- The front of a battery drawer in the side of a tug. It closes the bay and is what the operator pulls.
- Datum: centreline and lower edge of the wall opening, which is 288 mm wide and 203 mm high with 3 mm corners. The door must lie flush in it.
- Behind it, a tray of 3.04 mm steel is welded on: 262.6 mm wide, from 8 to 78 mm high.
- A recessed folding pull, centred 132 mm up: body 87 × 51 mm, face 110 × 72 mm, four M4 screws at 98 × 60 mm.
- A quarter-turn latch, centred 44 mm up: 22 mm barrel, face 48 × 56 mm.
- The loaded drawer weighs 26 kg and runs on ball slides.
- Bare hands touch the edges when it is open. 200 a year.

For a drawer that is pulled by hand, a flat plate is stiff enough. I cut it from the same 3.04 mm S235 as the tray, so the weld joins equal thicknesses. It measures 286 × 201 mm, which leaves a 1 mm seam all round.

The pull sits in an 88 × 52 mm cut-out and the latch in a 22.4 mm hole, each with a little play for the coating. Their faces stay 24 mm apart, so a hand can work one without catching the other.

The four holes round the pull are 6 mm, to locate M4 weld nuts on the back. The pull can then be changed from outside, without reaching behind the battery. After laser cutting the plate is tumbled, which rounds every edge, including those inside the cut-outs.

The part in FreeCAD (millimetres):

```python
"""Door, drawn lying on its back face: x along the tug, y up from the ground. The lower edge of the wall opening is at y = 44."""

import FreeCAD as App
import Part
from FreeCAD import Vector

T3 = 3.04
NUT_HOLE = {4: 6, 5: 7}
DOOR_HALF = 143
DOOR_Z0 = 45
DOOR_Z1 = 246
PULL_Z = 176
PULL_CUT = (88, 52)
PULL_HOLES = (98, 60)
LATCH_Z = 88
LATCH_HOLE = 22.4


def grid(dx, dy, x=0.0, y=0.0):
    return [(x + i * dx / 2, y + j * dy / 2) for i in (-1, 1) for j in (-1, 1)]


def rounded_plate(width, height, radius, y):
    plate = Part.makeBox(width, height, T3, Vector(-width / 2, y - height / 2, 0))
    corners = [e for e in plate.Edges if abs(e.Vertexes[0].Z - e.Vertexes[1].Z) > T3 / 2]
    return plate.makeFillet(radius, corners)


door = rounded_plate(2 * DOOR_HALF, DOOR_Z1 - DOOR_Z0, 2, (DOOR_Z0 + DOOR_Z1) / 2)

cuts = [rounded_plate(*PULL_CUT, 3, PULL_Z)]
for x, y in grid(*PULL_HOLES, y=PULL_Z):
    cuts.append(Part.makeCylinder(NUT_HOLE[4] / 2, T3, Vector(x, y, 0)))
cuts.append(Part.makeCylinder(LATCH_HOLE / 2, T3, Vector(0, LATCH_Z, 0)))

result = door.cut(cuts)
Part.show(result)
```
